This tray carries two battery packs in a survey drone's nose; each is 80 mm wide, 215 mm long and 3.9 kg, and they stand side by side with a 1 mm gap. Measured forward from the main frame's front face, the packs occupy 0 to 215 mm and slide 162 mm further forward before they lift out; support comes from two 24.15 x 3.15 mm slots in the main frame, 45 mm either side of centre, from leg blocks at 107 to 147 mm, and from frames at 147 to 150 and 313 to 317 mm, the first with an opening 171 mm wide. A removable pack stop has its foot at 219 to 251 mm, with two 16 x 6 mm lugs 22 mm off centre and a 5.5 mm nut barrel between them, all at 232 mm; a 3 mm plywood doubler with the same holes, 80 mm wide, is glued under the tray at 212 to 258 mm, and the nut is pressed in from below; the packs push with 230 N at 3 g, two straps pass round packs and tray, and 100 trays are needed a year.

The packs need a light floor that locates itself between frames. Laser-cut 3 mm plywood does this without tooling and glues well. The tray is 161 mm wide, the width of both packs with their gap, so the straps lie flat against packs and tray. It is 369 mm long, so that the packs stay supported as they slide out. Two tabs at the rear enter the main frame.

Eight rounded windows save weight. They are placed so that full-width bands remain where load enters: 95 to 161 mm over the leg blocks and first frame, 207 to 261 mm under the pack stop, and 303 to 325 mm over the front support. The lug slots are 0.4 mm larger than the lugs, so the stop drops in by hand. The nut's hole is 5.4 mm, for a press fit.

CAD program (CadQuery, mm):

```python
"""Battery tray. y runs forward, with the main frame's front face at y = 25; z = 0 is halfway through the plywood."""

import cadquery as cq

SIDES = (1, -1)  # right, left
PLY = 3  # thickness of the plywood
MAIN_FRAME_Y = 23.5
TAB = 24
PACK = (80, 215, 105)
PACK_PAD = (66, 20, 6)
PACK_PAD_SQUEEZE = 2
STOP_SCREW_Y = 13
STOP_LUG = (16, 6)
STOP_LUG_X = 22

rear = MAIN_FRAME_Y + PLY / 2
front = 394
stop_y = rear + PACK[1] + PACK_PAD[2] - PACK_PAD_SQUEEZE

tabs = (
    cq.Workplane("XY")
    .pushPoints([(side * 45, rear) for side in SIDES])
    .box(TAB, 2 * PLY, PLY)
)

stop_holes = (
    cq.Workplane("XY", origin=(0, stop_y + STOP_SCREW_Y, 0))
    .circle(5.4 / 2)
    .pushPoints([(side * STOP_LUG_X, 0) for side in SIDES])
    .rect(STOP_LUG[0] + 0.4, STOP_LUG[1] + 0.4)
    .extrude(PLY / 2, both=True)
)

result = (
    cq.Workplane("XY", origin=(0, (rear + front) / 2, 0))
    .box(2 * PACK[0] + 1, front - rear, PLY)
    .union(tabs)
    .cut(stop_holes)
)

for y0, y1 in ((40, 120), (186, 232), (286, 328), (350, 382)):
    windows = (
        cq.Workplane("XY")
        .pushPoints([(side * 40, (y0 + y1) / 2) for side in SIDES])
        .box(2 * 26, y1 - y0, PLY)
        .edges("|Z")
        .fillet(14)
    )
    result = result.cut(windows)
```
